A guillotine door closes the mouth of a hot-air tunnel and is lifted by a cylinder. Two guides, one at each edge, keep it upright. Heights are from the floor, widths from the frame's outer edge, depths from the frame's face.

- Door: 24 mm thick, from 3 to 27 mm off the frame's face; its edge is 5 mm in from the frame's outer edge.
- Shut, it stands from 580 to 1,448 mm; it rises 780 mm.
- A crossbar begins at 2,320 mm.
- One guide has posts behind its whole length. The other is held only above 1,398 mm and hangs free below.
- The cylinder carries the door's 140 N. Allow for a push of 50 N at the free lower end.
- Air at up to 100 °C leaks past; no lubrication.
- 24 a year, the same part at both edges.

A plain channel guides the door on three faces, and turned half round it fits the other edge. It is folded from 2 mm 304 sheet, 30 mm wide, 25 mm deep and 1,740 mm long, from 580 mm up to the crossbar. The raised door's top reaches 2,228 mm, so the door never leaves the guide.

Inside, the channel is 26 mm wide, which leaves 1 mm on each face of the door. The door's edge stops 3 mm short of the channel's back and lies 20 mm deep between the flanges, so heat can widen the door without jamming it.

The free lower part is 818 mm long. Its flanges, 28 mm apart, give about 21,500 mm⁴ against a push along the tunnel, so 50 N bends it about 2 mm. An open channel also twists: a push at the flanges' tips, 34 mm from the shear centre, moves them about 3 mm more. Across the tunnel it has only about 9,400 mm⁴, and 50 N bends it up to 5 mm. The door can also shift 3 mm sideways, to a channel's back, and then still lies at least 12 mm deep between the flanges. That is acceptable for a door that hangs from its cylinder.

The model, in CadQuery:

```python
"""Gate guide. X runs out from the frame's face, Y in from its outer edge, and Z up from the guide's foot, 580 mm above the floor."""

import cadquery as cq

TUBE = 50
SEAT = 575
PORTAL_TOP = 2370

GATE_Z = SEAT + 5
GUIDE_W = 30
GUIDE_H = 25
GUIDE_L = PORTAL_TOP - TUBE - GATE_Z
T = 2  # sheet thickness and inside bend radius

channel = (
    cq.Workplane("XY")
    .box(GUIDE_W - 2 * T, GUIDE_H - T, GUIDE_L, centered=False)
    .edges("|Z and <Y")
    .fillet(T)
    .translate((T, T, 0))
)

result = (
    cq.Workplane("XY")
    .box(GUIDE_W, GUIDE_H, GUIDE_L, centered=False)
    .edges("|Z and <Y")
    .fillet(2 * T)
    .cut(channel)
)
```
